A tipping parcel tray needs a stiff plate between its plastic underside and the two arms that lift it. Datum: the arms' level seats, z = 0, under the tray's middle; x along the robot, y left, in mm.

- Arms: 8 thick, at x = ±48, seats from y = -118 to -86. Each has a hook with its neck at y = -95 to -86 and a nose reaching back to y = -101, 4.2 above the seat. The tray is lowered 8 to the right of its place, then slid left under the noses.
- Tray: flat underside of 332 x 284, threaded M5 at (±33, ±109), with a moulding mark at (0, -13) that may stand proud. Over each hook, which rises 10 above the seat, it has an opening of 11 x 25, from y = -102 to -77.
- A bar under the right edge, threaded M4 at x = ±38 and ±58, y = -124.
- Load: a 5 kg parcel centred up to y = +120, while the arms alone hold the tray.
- It should be light, as it is lifted at every tip.

Because the noses leave 4.2 mm, a 4 mm plate slides under them with 0.2 mm of play. I cut it from 6061-T6 by laser, 150 x 266 mm, and anodise it.

Two windows of 76 x 60 mm save about 0.1 kg, and the right one clears the tray's moulding mark. The weakest section is beside that window, where 74 mm of width is left. With the parcel at the far side it carries 49 N x 0.176 m = 8.6 Nm, so 8,600 / (74 x 4² / 6) = 44 MPa, far below the alloy's yield even before the tray stiffens it.

Each hook gets an opening of 11 x 19 mm. That is long enough for nose and neck to drop through and for the 8 mm slide, after which the noses lie over 5 mm of solid plate.

The bar's four screws come from above and are countersunk, since the tray lies flat on that face. The tray's own screws come from below through plain 5.5 mm holes.

The model, in CadQuery:

```python
"""Carrier."""

import cadquery as cq


def corners(a, b, centre=(0, 0)):
    return [(centre[0] + i * a, centre[1] + j * b) for i in (1, -1) for j in (1, -1)]


SIDES = (1, -1)  # left and right, or front and rear
CLEAR = {3: 3.4, 4: 4.5, 5: 5.5, 6: 6.6}  # ISO 273 medium
SINK = {4: 9, 5: 11.2}  # countersinks for ISO 10642
TRAY_SCREWS = corners(33, 109)
LEVER_X, LEVER_T, LEVER_SEAT = 44, 8, (-118, -86)
CARRIER_L, CARRIER_W, CARRIER_T = 150, 266, 4
RAIL_W = 12
RAIL_Y = LEVER_SEAT[0] - RAIL_W / 2
LEVERS = [end * (LEVER_X + LEVER_T / 2) for end in SIDES]
CARRIER_SCREWS = [(x + side * 10, RAIL_Y) for x in LEVERS for side in SIDES]
HOOK_NECK = 9
HOOK_SLIDE = 8
HOOK_ROOT = LEVER_SEAT[1] - HOOK_NECK


def windows(places, length, width, radius):
    """Cutters for rounded rectangular openings through the carrier."""
    return (
        cq.Workplane("XY")
        .pushPoints(places)
        .rect(length, width)
        .extrude(CARRIER_T)
        .edges("|Z")
        .fillet(radius)
    )


def hook_windows(start):
    """Openings in which the arms' hooks slide."""
    end = LEVER_SEAT[1] + HOOK_SLIDE + 1
    return windows([(x, (start + end) / 2) for x in LEVERS], LEVER_T + 3, end - start, 1.5)


carrier = (
    cq.Workplane("XY")
    .box(CARRIER_L, CARRIER_W, CARRIER_T, centered=(True, True, False))
    .edges("|Z")
    .fillet(15)
    .cut(windows([(0, 42), (0, -36)], 76, 60, 10))
    .cut(hook_windows(HOOK_ROOT - 1))
)
carrier = (
    carrier.faces(">Z")
    .workplane(origin=(0, 0, CARRIER_T))
    .pushPoints(TRAY_SCREWS)
    .hole(CLEAR[5])
    .pushPoints(CARRIER_SCREWS)
    .cskHole(CLEAR[4], SINK[4], 90)
)

result = carrier
```
